This link carries a robot's wrist and houses the motor that bends it. The datum is the centre of its rear face, with X forward along the roll axis.

- Rear, X = 0: a steel hub with a pilot 80 across and 4 long, and ten 6.6 holes on a 108 circle.
- Front, X = 469: the wrist's gear case, 208 wide and 144 high, with six M8 screws at Y = 0 and ±30, Z = ±61, and holes for two 6 mm pins at Y = −69, Z = −61 and Y = 69, Z = 61 (Y to the left, Z up).
- The motor, 80 square and 112 long, projects back from that gear case, 49 to the right of the axis. Its plugs must be reachable by hand once the wrist is on.
- Cables enter through the hub's 40 mm bore.

At the rear, bending peaks near 1,300 N m, and a brake stop twists the link with 400 N m. The joints behind must lift it. Soft covers leave 212 × 170 inside at the front, 164 wide at the rear, and need four fixing points. 300 a year.

It must be light, hollow and stiff in twist, so it is a closed tube in A356, sand-cast on a core.

The tube grows from about 88 across at the neck to 210 × 144 at the front, where the motor lies inside. Walls are 7 at the neck and 6 further on. The neck is the weak section: as a round tube 88 outside and 74 inside it sees 1,300,000 / 33,400 = 39 MPa.

Both ends are machined. The rear has an 80 bore for the hub's pilot and ten M6 threads. The front has six M8 threads and two pins.

An 80 mm square hand hole in the top, with a machined pad for its lid, gives access to the plugs. Four bosses hold M5 threads for the covers. They are thicker than the wall, so in the mould each has a riser where it looks up and a chill where it looks down.

CAD program (build123d, mm):

```python
"""Forearm. The origin is the wrist's centre, on the roll axis 624 in front of the rear face; X is forward, Y left, Z up."""

import math
from functools import cache
from typing import NamedTuple
from build123d import *

X = Vector(1, 0, 0)
Y = Vector(0, 1, 0)
PITCH = {3: 0.5, 4: 0.7, 5: 0.8, 6: 1, 8: 1.25, 10: 1.5, 12: 1.75, 16: 2, 20: 2.5}
TAP_DRILL = {3: 2.5, 4: 3.3, 5: 4.2, 6: 5, 8: 6.8, 10: 8.5, 12: 10.2, 16: 14, 20: 17.5}
CLEARANCE = {3: 3.4, 4: 4.5, 5: 5.5, 6: 6.6, 8: 9, 10: 11, 12: 13.5, 16: 17.5, 20: 22}
COUNTERBORE = {4: 8, 5: 10, 6: 11, 8: 15, 10: 18, 12: 20, 16: 26, 20: 36}
WASHER = {5: (5.3, 10, 1), 6: (6.4, 12, 1.6), 10: (10.5, 20, 2), 12: (13, 24, 2.5)}  # bore, across, thick
WIDE_WASHER = (5.3, 15, 1.2)  # ISO 7093
LEAD_IN = 0.5  # chamfer of every seat, spigot and shaft end
TIGHT = 0.02
STOCK, DRAFT, CAST_FILLET = 3, 1.5, 4  # of the castings


def at(point, way, x=None):
    """The place at a point whose z runs along a way."""
    return Plane(Vector(point), x_dir=x, z_dir=way).location


def polar(r, angle):
    return r * math.cos(math.radians(angle)), r * math.sin(math.radians(angle))


def spots(place, points):
    return tuple(place * Pos(*p) for p in points)


def circle_of(place, across, count, first=0):
    return spots(place, [polar(across / 2, first + 360 * k / count) for k in range(count)])


def corners(points):
    """The points, and their likes in the other three quarters."""
    return [(sx * x, sy * y) for sx, sy in ((1, 1), (-1, 1), (-1, -1), (1, -1)) for x, y in points]


def lifted(places, by):
    return tuple(p * Pos(0, 0, by) for p in places)


def seen_from(place, places):
    return tuple(place.inverse() * p for p in places)


def polygon(points, plane=Plane.XY):
    return Face(Wire.make_polygon([plane.from_local_coords(p) for p in points]))


def half_section(profile):
    return polygon(profile, Plane.XZ)


def round_body(profile, place=Location()):
    return Solid.revolve(half_section(profile), 360, Axis.Z).moved(place)


def rod(across, start, end, place=Location()):
    return Solid.make_cylinder(across / 2, end - start, Plane.XY.offset(start)).moved(place)


def block(x, y, z):
    return Solid.make_box(x[1] - x[0], y[1] - y[0], z[1] - z[0], Plane((x[0], y[0], z[0])))


def side_plane(y=0):
    """The plane at y on which sketches are drawn in x and z; it looks along -y."""
    return Plane.XZ.offset(-y)


def rounded(points, radii):
    """A polygon whose corners have these radii."""
    with BuildSketch(mode=Mode.PRIVATE) as sketch:
        Polygon(*points, align=None)
        for point, r in zip(points, radii if isinstance(radii, (list, tuple)) else [radii] * len(points)):
            if r > 0:
                fillet(sketch.vertices().sort_by_distance(point)[0], r)
    face = sketch.face()
    return face if face.normal_at().Z > 0 else -face


def oblong(x, y, r):
    return rounded([(x[0], y[0]), (x[1], y[0]), (x[1], y[1]), (x[0], y[1])], r)


def square(size, r):
    return oblong((-size / 2, size / 2), (-size / 2, size / 2), r)


def edges_at(shape, axis, value):
    return [e for e in shape.edges() if all(abs(axis.dot(e.position_at(t)) - value) < 1e-3 for t in (0, 0.3, 1))]


def drafted(face, y0, y1, parting=0):
    """An outline in x and z as a casting has it: true at the parting, leaning in towards y0 and y1."""
    flat = face.moved(side_plane(parting).location)
    halves = [Solid.extrude_taper(f, (0, y - parting, 0), DRAFT) for f, y in ((flat, y0), (-flat, y1)) if y != parting]
    return halves[0].fuse(*halves[1:]) if halves[1:] else halves[0]


class Holes(NamedTuple):
    """Like holes. Each place is a mouth, its z out of the work; sink is a counterbore or spot face above it (across, high)."""
    places: tuple
    d: float
    depth: float
    kind: str = "drill"  # or "tap", "ream"
    through: bool = False
    sink: tuple = ()
    rise: float = 0  # of the sink's floor towards its wall, if a pointed drill makes it

    @property
    def core(self):
        return {"drill": self.d, "ream": round(self.d) - (0.2 if self.d < 13 else 0.25), "tap": TAP_DRILL.get(self.d)}[self.kind]

    @property
    def drilled(self):
        """How deep the drill's full diameter goes."""
        return self.depth + {"drill": 0, "ream": 0.5, "tap": round(2 * PITCH.get(self.d, 1), 1)}[self.kind] * (not self.through)

    def cutters(self):
        core = self.core / 2
        tip = [(0, -self.depth)] if self.through else [(0, -self.drilled - core * math.tan(math.radians(20))), (core, -self.drilled), (core, -self.depth)]
        top = [(self.sink[0] / 2, self.rise), (self.sink[0] / 2, self.sink[1]), (0, self.sink[1])] if self.sink else [(0, 0)]
        profile = [*tip, (self.d / 2, -self.depth), (self.d / 2, 0), *top]
        cutter = round_body([p for p, q in zip(profile, profile[1:] + [None]) if p != q])
        return [cutter.moved(p) for p in self.places]

    def within(self, place):
        return self._replace(places=seen_from(place, self.places))

    def threads(self):
        return [{"male": False, "d": self.d, "pitch": PITCH[self.d], "from": list(p.position), "to": list((p * Pos(0, 0, -self.depth)).position)} for p in self.places]


class Screws(NamedTuple):
    """Like screws. Each place lies on the face that is tapped, its z towards the head, which bears grip above it."""
    places: tuple
    size: int
    length: int
    grip: float
    standard: str = "ISO4762"

    @property
    def heads(self):
        return lifted(self.places, self.grip)

    def tapped(self, through=0, deep=0):
        """through: the wall that the holes pass. deep: for a set of which only some holes break through."""
        return Holes(self.places, self.size, through or deep or math.ceil(self.length - self.grip + 1.5 * PITCH[self.size]), "tap", bool(through))

    def clear(self, sunk=0, wall=0):
        """The holes in the piece under the heads, which is wall thick if others lie below it."""
        return Holes(self.heads, CLEARANCE[self.size], wall or self.grip, through=True, sink=(COUNTERBORE[self.size], sunk) if sunk else ())

    def under_washers(self, sunk):
        """The holes, with a spot face for each washer."""
        _, across, thick = WASHER[self.size]
        return Holes(lifted(self.heads, -thick), CLEARANCE[self.size], self.grip - thick, through=True, sink=(across + 2, sunk))


class Bore(NamedTuple):
    """A round seat or room, from its mouth down. cored: the hole that is there already; stock: what stands above the mouth."""
    place: Location
    d: float
    depth: float
    fit: bool = False
    cored: float = 0
    stock: float = 0
    lead: tuple = (LEAD_IN, 45)

    def cutters(self):
        r, (deep, angle) = self.d / 2, self.lead
        mouth = [(r, -deep), (r + deep * math.tan(math.radians(angle)), 0)] if self.fit and not self.stock else [(r, self.stock)]
        return [round_body([(0, -self.depth), (r, -self.depth), *mouth, (0, self.stock)], self.place)]


class Flat(NamedTuple):
    """A milled face: a circle across, or an oblong (x, y), free all round. hollow: across the middle that needs no cut."""
    place: Location
    size: object
    stock: float = STOCK
    hollow: float = 0

    def cutters(self):
        if isinstance(self.size, tuple):
            return [block(*((-s / 2, s / 2) for s in self.size), (0, self.stock + 1)).moved(self.place)]
        return [rod(self.size, 0, self.stock + 1, self.place)]


class Pocket(NamedTuple):
    """A pocket with this outline, from its mouth down. stock: what is left all round a window that is there already."""
    place: Location
    outline: Face
    depth: float
    stock: float = 0

    def cutters(self):
        return [Solid.extrude(self.outline, (0, 0, -self.depth)).moved(self.place)]


def gripping(sleeve):
    """The hole in the foam that keeps a sleeve from dropping out."""
    return round(0.97 * sleeve[1], 1)


class Post(NamedTuple):
    """A kind of hexagon standoff: its thread, its flats, and its stud's size and length."""
    thread: int
    flats: float
    stud: int
    stud_long: int


class Fixings(NamedTuple):
    """Sunk screws of a cover, each through a crush sleeve into a standoff of this length (0: none) that stands at a place. wide: on a wide washer."""
    places: tuple
    length: int
    wide: bool = False

    @property
    def post(self):
        return HEAVY_POST if self.length > LIGHT_POST_MOST else LIGHT_POST

    @property
    def pad(self):
        return PAD + 6 * self.wide

    def tapped(self, through=0, spot=0):
        size, inside = self.post[2:] if self.length else (COVER_SCREW, DIRECT_SCREW - UNDER_HEAD)
        return Holes(self.places, size, through or math.ceil(inside + 1.5 * PITCH[size]), "tap", bool(through), (PAD + 2 if self.length else self.pad + 2, spot) if spot else ())

    def pads(self):
        return [rod(self.pad, self.length + SLEEVE_FLANGE, self.length + 24, p) for p in self.places]

    def holes(self, sunk=24):
        """In the cover: the sleeve's hole, and room for the screw's head. Without a washer the floor is a cone of 118 degrees, which the head presses into."""
        hole = gripping(COVER_SLEEVE)
        across, rise = (WIDE_WASHER[1] + 1, 0) if self.wide else (HEAD_ROOM, (HEAD_ROOM - hole) / 2 / math.tan(math.radians(59)))
        return Holes(lifted(self.places, self.length + UNDER_HEAD), hole, UNDER_HEAD, through=True, sink=(across, sunk), rise=rise)

    def cutters(self):
        return self.holes().cutters() + [rod(PAD + 1, self.length - 1, self.length + SLEEVE_FLANGE, p) for p in self.places]

    def screws(self):
        return Screws(lifted(self.places, self.length), COVER_SCREW, STANDOFF_SCREW if self.length and not self.wide else DIRECT_SCREW, UNDER_HEAD + WIDE_WASHER[2] * self.wide, "ISO7380")


def cutters(features):
    return [solid for feature in features for solid in feature.cutters()]


FOREARM = 860
SIDES = (Location(), Rot(180, 0, 0))  # the forearm's right side, turned over, is its left
J4_BEARING = (80, 165, 22, 126)
COVER_SCREW, STANDOFF_SCREW, DIRECT_SCREW, UNDER_HEAD, HEAD_ROOM, PAD = 5, 12, 16, 6, 11, 16
LIGHT_POST = Post(COVER_SCREW, 8, 5, 8)
HEAVY_POST = Post(COVER_SCREW, 13, 8, 12)
LIGHT_POST_MOST = 70
COVER_SLEEVE = (5.3, 7, PAD, UNDER_HEAD)
SLEEVE_FLANGE = 1
J4_SEAT = 200
HUB_AT = at((J4_SEAT + J4_BEARING[2] - FOREARM, 0, 0), X, Y)
HUB_FLANGE = 14
FOREARM_ROOT = HUB_AT * Pos(0, 0, HUB_FLANGE) * Rot(180, 0, 0)
FOREARM_SCREWS = Screws(circle_of(FOREARM_ROOT, 108, 10, 18), 6, 20, 7)
CHEEK_BACK = -112
GEAR_CASE_BACK = -155
TUBE_ROWS = [(-615, 44, 44, 40), (-560, 44, 44, 40), (-420, 72, 60, 40), (-300, 105, 72, 30), (-146, 105, 72, 30)]  # x, half width, half height, corner
TUBE_ROOM = [(-680, 37, 37, 33), (-560, 37, 37, 33), (-420, 66, 54, 34), (-300, 99, 66, 24), (-198, 99, 66, 24), (-176, 99, 50, 12), (-98, 99, 50, 12)]
TUBE_FLANGE = [(0, 6), (0, -19), (62, -17), (62, 3.5)]
GEAR_CASE_SCREWS = Screws(spots(at((GEAR_CASE_BACK, 0, 0), X, Y), [(y, z) for y in (-30, 0, 30) for z in (-61, 61)]), 8, 60, CHEEK_BACK - GEAR_CASE_BACK)
GEAR_CASE_DOWELS = spots(at((GEAR_CASE_BACK, 0, 0), X, Y), [(-69, -61), (69, 61)])
HAND_HOLE_AT, HAND_HOLE, HAND_LID, HAND_LID_SHEET = Pos(-234, 18, 75), 80, 108, 2  # over the motor's plugs
HAND_LID_SCREWS = Screws(spots(HAND_HOLE_AT, corners([(47, 47)])), 4, 10, HAND_LID_SHEET, "ISO7380")
both = lambda places: tuple(side * p for side in SIDES for p in places)
FORE_FIXINGS = [Fixings((at((-543, -49, 0), -Y),), 30, True), Fixings((at((-197, -103, 35), -Y),), 0, True), Fixings((at((14, -104, -38), -Y),), 0, True)]


def dowel_holes(places, across, depth, pressed=True):
    return Holes(tuple(places), round(across - TIGHT * pressed, 2), depth, "ream")


def hollow_corners(shape, y=None):
    """The edges at which two faces meet in an inside corner; with y, those in that plane."""
    def hollow(edge):
        middle = edge.position_at(0.5)
        normals = [f.normal_at(middle) for f in shape.faces() if any(edge.is_same(e) for e in f.edges())]
        return normals[0].dot(normals[-1]) < 0.85 and shape.is_inside(middle + (normals[0] - normals[-1]).normalized() * 0.3)
    return [e for e in (shape.edges() if y is None else edges_at(shape, Y, y)) if hollow(e)]


def tube_loft(rows):
    """Through sections that are highest at the parting, y = 0."""
    lean = lambda wide: wide * math.tan(math.radians(DRAFT))
    outlines = [rounded([(0, -h), (w, lean(w) - h), (w, h - lean(w)), (0, h), (-w, h - lean(w)), (-w, lean(w) - h)], (0, r, r, 0, r, r)).moved(Plane.YZ.offset(x).location) for x, w, h, r in rows]
    return Solid.make_loft([o.outer_wire() for o in outlines], ruled=True)


FOREARM_FRONT = at((GEAR_CASE_BACK, 0, 0), X, Y)
FOREARM_CUTS = [
    Flat(FOREARM_ROOT, 128, 6, 70), Bore(FOREARM_ROOT, 80, 5, True, 72), Flat(FOREARM_FRONT, (214, 148), 6),
    FOREARM_SCREWS.tapped(19), GEAR_CASE_SCREWS.tapped(), dowel_holes(GEAR_CASE_DOWELS, 6, 9),
    Flat(HAND_HOLE_AT, (HAND_LID + 8, HAND_LID + 8), STOCK + 1), Pocket(HAND_HOLE_AT, square(HAND_HOLE, 11), 16), HAND_LID_SCREWS.tapped(deep=13),
    *(f._replace(places=both(f.places)).tapped(wall, 4) for f, wall in zip(FORE_FIXINGS, (14, 13))),
]


@cache
def forearm_outside():
    neck, end, (x, y, z), pad = FORE_FIXINGS[0].places, GEAR_CASE_BACK + STOCK, HAND_HOLE_AT.position, HAND_LID / 2 + 3
    with BuildPart() as tube:
        add([tube_loft(TUBE_ROWS), round_body(TUBE_FLANGE[::-1], FOREARM_ROOT), *(round_body([(0, -12), (15, -12), (12, 2), (0, 2)], p) for p in both(neck))])
        add(Solid.extrude(polygon([(end + 2.8, 0), (end, -107), (0, -107), (0, 107), (end, 107)], Plane.XY.offset(-80)), (0, 0, 160)), mode=Mode.SUBTRACT)
        fillet(hollow_corners(tube.part), CAST_FILLET)
        add(drafted(oblong((x - pad, x + pad), (z - 15, z + STOCK + 1), 3), y - pad, y + pad))
    return tube.part


@cache
def forearm_room():
    with BuildPart() as room:
        add(tube_loft(TUBE_ROOM))
        add([round_body([(0, -13), (8, -13), (11, 0), (0, 0)], p) for p in both(FORE_FIXINGS[1].places)], mode=Mode.SUBTRACT)
    return room.part


@cache
def make_forearm():
    with BuildPart() as tube:
        add(forearm_outside())
        add(forearm_room(), mode=Mode.SUBTRACT)
        add(cutters(FOREARM_CUTS), mode=Mode.SUBTRACT)
    return tube.part


result = make_forearm()
```
